- When a driverless truck docks, the charger presses its contacts against a plate on the truck's flank. This part takes that push down to the steel shelf that carries the battery.
- Datum: the shelf's top, and the inner face of the contact plate's 6 mm backing.
- The backing is held by three M6 screws in a vertical row, 152, 192 and 232 mm up. It must come off to let the battery out sideways.
- Push: 100 N inward, 192 mm up and 19 mm to one side of the screw row. The part itself may give 0.1 mm.
- The battery stands 10 mm beside the part. Its charging plugs begin 58 mm inward from the backing, about 90 mm up.
- Dry, indoors, under a cover; 300 a year.

A push at 192 mm height makes this a short cantilever, so I set a plate on edge with its depth along the push. It is 12 mm S355, laser-cut and welded to the shelf.

The moment grows toward the foot, and so does the plate: 26 mm deep at the top, 45 mm at the shelf, which still leaves 13 mm to the battery's plugs. The foot sees 19.2 N m, under 5 MPa. Stiffness is just as easy: even if the plate were only 30 mm deep all the way down, it would bend by about 0.04 mm. The push acts 19 mm beside the screws, so it also twists the plate, with 1.9 N m; that adds less than 0.01 mm where the push acts. Together that is about 0.05 mm, half of what is allowed.

The outer edge stays straight and upright, because the backing lies against it. The three M6 threads go into that edge, 12 mm deep. That is what sets the thickness: 12 mm leaves 3 mm of steel on each side of the thread. They are tapped after welding. The post ends at 247 mm, 15 mm above the top screw.

CAD program (OpenSCAD, mm):

```openscad
// Charging post, lying flat: x inward from the backing, y up from the shelf, z through the plate.

$fn = 96;
eps = 0.01;

CHARGE_AT = [-113, 448];
BACKING = [140, 130, 6];  // behind the charging plate; it comes off to let the battery out
BACKING_SCREWS = [for (k = [-1, 0, 1]) [19, k * 40]];
CHARGE_POST = [45, 26];
PLATE = 12;
SHELF_Z = 244;
SHELF_TOP = SHELF_Z + PLATE;

foot = CHARGE_POST[0];
top = CHARGE_POST[1];
middle = CHARGE_AT[1] - SHELF_TOP;
high = middle + BACKING[1] / 2 - 10;
corner_r = 6;

// A hole along +x from the origin.
module drill(d, depth) {
    translate([-eps, 0, 0])
        rotate([0, 90, 0])
            cylinder(d = d, h = depth + eps);
}

// Blind thread, with the core hole drilled three pitches deeper.
module tap(d, depth, pitch) {
    drill(d, depth);
    drill(d - pitch, depth + 3 * pitch);
}

// Upright at the backing, leaning in front, with the top front corner rounded.
module outline() {
    slope = (foot - top) / high;
    corner_y = high - corner_r;
    corner_x = foot - slope * corner_y - corner_r * sqrt(1 + slope * slope);
    hull() {
        polygon([[0, 0], [foot, 0], [0, high]]);
        translate([corner_x, corner_y]) circle(r = corner_r);
    }
}

difference() {
    linear_extrude(height = PLATE) outline();
    for (screw = BACKING_SCREWS)
        translate([0, middle + screw[1], PLATE / 2])
            tap(6, 12, pitch = 1);
}
```
